This is the floor of a pool robot's filter basket. It lets dirty water in, keeps the dirt in when the pump stops, and drops open for emptying.

Datum: basket's middle; z from the pool floor.
- Basket: underside at z = 30, 131.7 x 241.7 mm, with an opening of 105 x 215. The robot's seats are at z = 27.5.
- Pins: 3 mm, at x = -62, z = 26. The basket's 3 mm hinge leaves lie at y = ±100 to 103 and ±117 to 120.
- Catch edge: on the rear wall at z = 58, 28 wide; the wall's outer face is at x = 66.5 there.
- The robot's inlet collar, 35 x 171 outside, rises to z = 34 around x = 1.
- A rubber flap closes the inlet; three 2.9 mm screws hold it at x = -21.2, y = 0, ±60.
- Load: 20 N of debris. Opens 90 degrees, by one hand.
- 40,000 a year.

The catch must flex many times, which PP does well, so plate, inlet and catch are one PP moulding.

- The plate is 2.5 mm thick and fills the space between seats and basket. A tapered rib on it enters the basket's opening and centres the door as it shuts.
- A chimney with 2.3 mm walls slips over the inlet collar with about 0.6 mm to spare. It rises to z = 64, so settled dirt lies beside the mouth and not in it. Three bosses along its front take the flap's screws.
- Two leaves a side run between the basket's, 0.3 mm clear. Their square corners stop the door at 90 degrees.
- The catch is an arm outside the rear wall, about 2.3 mm thick at its root. Its 1.6 mm barb has a flat underside, so weight can't open it: the hinge and catch share 20 N. I estimate that 5 N bends it clear, and a tab above gives the finger a hold.

The part in build123d (millimetres):

```python
"""Basket door. The basket's floor with the inlet's chimney. It hangs on two pins at the front, and drops open when the catch at the rear is pulled back."""

import functools
import math
from build123d import *

WALL = 3
SLOPE = math.tan(math.radians(0.75))  # usual draft
SHUT_SLOPE = math.tan(math.radians(3.5))  # of the edges at which the halves of a mould shut on each other
LATCH_PIN_D = 3
LATCH_PIN_L = 20
INLET_X = 214
INLET_W = 30
INLET_L = 166
BASKET_X, BASKET_L, BASKET_W, BASKET_BOTTOM, BASKET_TOP = 213, 142, 252, 30, 254
BASKET_SLOPE, BASKET_WALL = 0.023, 2.5
CHIMNEY_TOP = 64
FLAP_X = INLET_X - INLET_W / 2 - 7.2
FLAP_STUDS = (-60, 0, 60)
DOOR_PIVOT = (-62, BASKET_BOTTOM - 4)
DOOR_HINGE_Y = 100
KEEPER_Z = 58
CATCH_W = 22
CATCH_DEEP = 1.6
PANEL_DEEP = 8.5
S29 = (2.9, 2.3, 3.3, 6.5)


def outline(points, grow=0.0):
    """A closed line of straights in XY through (x, y) or (x, y, corner radius), moved outward by grow."""
    spots = [Vector(*p[:2]) for p in points]
    hand = math.copysign(1, sum(a.cross(b).Z for a, b in zip(spots, spots[1:] + spots[:1])))
    corners = []
    for k, p in enumerate(points):
        a, b = (spots[k] - spots[k - 1]).normalized(), (spots[(k + 1) % len(spots)] - spots[k]).normalized()
        turn = math.atan2(a.cross(b).Z, a.dot(b))
        out = Vector(a.Y + b.Y, -a.X - b.X).normalized() * hand
        tip, convex = spots[k] + out * (grow / math.cos(turn / 2)), math.copysign(1, turn * hand)
        r = max(p[2] + grow * convex, 0.3) if len(p) > 2 and p[2] else 0
        back = r * math.tan(abs(turn) / 2)
        corners.append((tip - a * back, tip - out * (convex * r * (1 / math.cos(turn / 2) - 1)), tip + b * back, r))
    edges = []
    for (start, middle, end, r), following in zip(corners, corners[1:] + corners[:1]):
        edges += ([Edge.make_three_point_arc(start, middle, end)] if r else []) + [Edge.make_line(end, following[0])]
    return Wire(edges)


def oblong(x0, x1, y0, y1, r=0):
    return [(x0, y0, r), (x1, y0, r), (x1, y1, r), (x0, y1, r)]


def drafted(points, root, tip, slope=SLOPE, grow=0.0, plane=Plane.XY):
    """An outline drawn from root to tip along the plane's normal; it shrinks on the way by slope."""
    wires = [outline(points, grow - slope * abs(z - root)).moved(Location((0, 0, z))) for z in (root, tip)]
    return Solid.make_loft([w.moved(plane.location) for w in wires], ruled=True)


def post(at, d, start, end, slope=SLOPE, plane=Plane.XY):
    """A round boss or hole, d across at start; it grows toward end by slope."""
    base = Plane(plane.from_local_coords((*at, start)), z_dir=plane.z_dir * math.copysign(1, end - start))
    return Solid.make_cone(d / 2, d / 2 + slope * abs(end - start), abs(end - start), base) if slope else Solid.make_cylinder(d / 2, abs(end - start), base)


def brick(x0, x1, y0, y1, z0, z1):
    return Solid.make_box(x1 - x0, y1 - y0, z1 - z0, Plane((x0, y0, z0)))


def pair(*shapes):
    """The shapes, and their mirror images on the other side of the robot."""
    return [*shapes, *(s.mirror(Plane.XZ) for s in shapes)]


SIDE = Plane((0, 0, 0), (1, 0, 0), (0, -1, 0))  # sketches of (x, z); its normal is -y


def athwart(points, y0, y1, slope=0.0, grow=0.0):
    """A side outline (x, z) drawn across the robot from y0 to y1."""
    return drafted(points, -y0, -y1, slope, grow, SIDE)


def peg(at, d, y0, y1, slope=SLOPE):
    """A boss or hole across the robot at (x, z)."""
    return post(at, d, -y0, -y1, slope, SIDE)


def basket_outline(z):
    x, y = (size / 2 - BASKET_SLOPE * (BASKET_TOP - z) for size in (BASKET_L, BASKET_W))
    return oblong(-x, x, -y, y, 2.8)


def hinge_plate(side, middle, root, tip):
    """A leaf of the door's hinge, WALL thick; its outline is given about the pivot."""
    (u, v), y = DOOR_PIVOT, DOOR_HINGE_Y + middle
    return athwart([(u + a, v + b, *r) for a, b, *r in side], y - 3, y + 3) & drafted(oblong(u - 20, u + 20, y - WALL / 2, y + WALL / 2), v + root, v + tip, 0.009)


def door_pin_hole(d):
    return peg(DOOR_PIVOT, d, DOOR_HINGE_Y - 1, 180, 0)


@functools.cache
def basket_door_body():
    z, low, (u, _), sill = BASKET_BOTTOM, basket_outline(BASKET_BOTTOM), DOOR_PIVOT, KEEPER_Z + 0.1
    (x, y, _), wall, c, f, w = low[2], basket_outline(KEEPER_Z)[2][0], INLET_X - BASKET_X, FLAP_X - BASKET_X, CATCH_W / 2 + 1.5
    mouth, kerb = oblong(c - INLET_W / 2, c + INLET_W / 2, -INLET_L / 2, INLET_L / 2, 3), -BASKET_WALL - PANEL_DEEP - 2.4
    arm = [(x + 1.2, z - 2.5), (wall + 0.2, sill), (wall - CATCH_DEEP, sill), (wall - CATCH_DEEP, sill + 0.6), (wall + 0.8, sill + 4.5), (wall + 2.2, sill + 15), (wall + 4, sill + 15),  # barb and finger tab
           (wall + 4.3, sill + 13), (wall + 3.1, sill + 2), (x + 3.45, z - 2.5)]
    with BuildPart() as door:
        add([drafted(oblong(u, x, -y, y, 2.8), z - 2.5, z, 0), drafted(oblong(x - 8, x + 3.3, -w - 5, w + 5), z - 2.5, z, 0)])
        add(drafted(low, z - 1, z + 4, 0.12, kerb - 0.2) - drafted(low, z - 2, z + 5, -SLOPE, kerb - 2.6))  # enters the basket's kerb, and locates the door
        add(pair(*(brick(u - 1, u + 4.2, DOOR_HINGE_Y + a - 0.2, DOOR_HINGE_Y + a + WALL + b, z - 3, z + 1) for a, b in ((0, 0.2), (LATCH_PIN_L - WALL, 5)))), mode=Mode.SUBTRACT)
        add(pair(*(hinge_plate([(-3.55, 3.95, 3.9), (-4, -3.5), (4, -3.6), (9, 2), (9, 3.95)], a, 4, -4) for a in (1.5 * WALL + 0.3, LATCH_PIN_L - 1.5 * WALL - 0.3))))  # their square corners stop the open door
        add(athwart(arm, -w - 2, w + 2) & drafted(oblong(0, 90, -w, w), z - 2.5, sill + 16, SHUT_SLOPE))
        add([drafted(mouth, z - 1, CHIMNEY_TOP, 0.03, 5.4), *(drafted(oblong(f - 3.8, f + 4.2, v - 5, v + 5), z - 1, CHIMNEY_TOP) for v in FLAP_STUDS)])
        add([drafted(mouth, z - 3, CHIMNEY_TOP + 1, 0.03, 3.2), brick(x - 5, x + 1.2, -w - 0.2, w + 0.2, z - 3, z + 0.01),
             *(post((f, v), 4.2, z - 3, CHIMNEY_TOP - 8.5, -0.01).fuse(post((f, v), S29[1], z, CHIMNEY_TOP + 1, 0)) for v in FLAP_STUDS)], mode=Mode.SUBTRACT)
    return door.part


with BuildPart() as door:
    add(basket_door_body())
    add(pair(door_pin_hole(LATCH_PIN_D + 0.3)), mode=Mode.SUBTRACT)

result = door.part
```
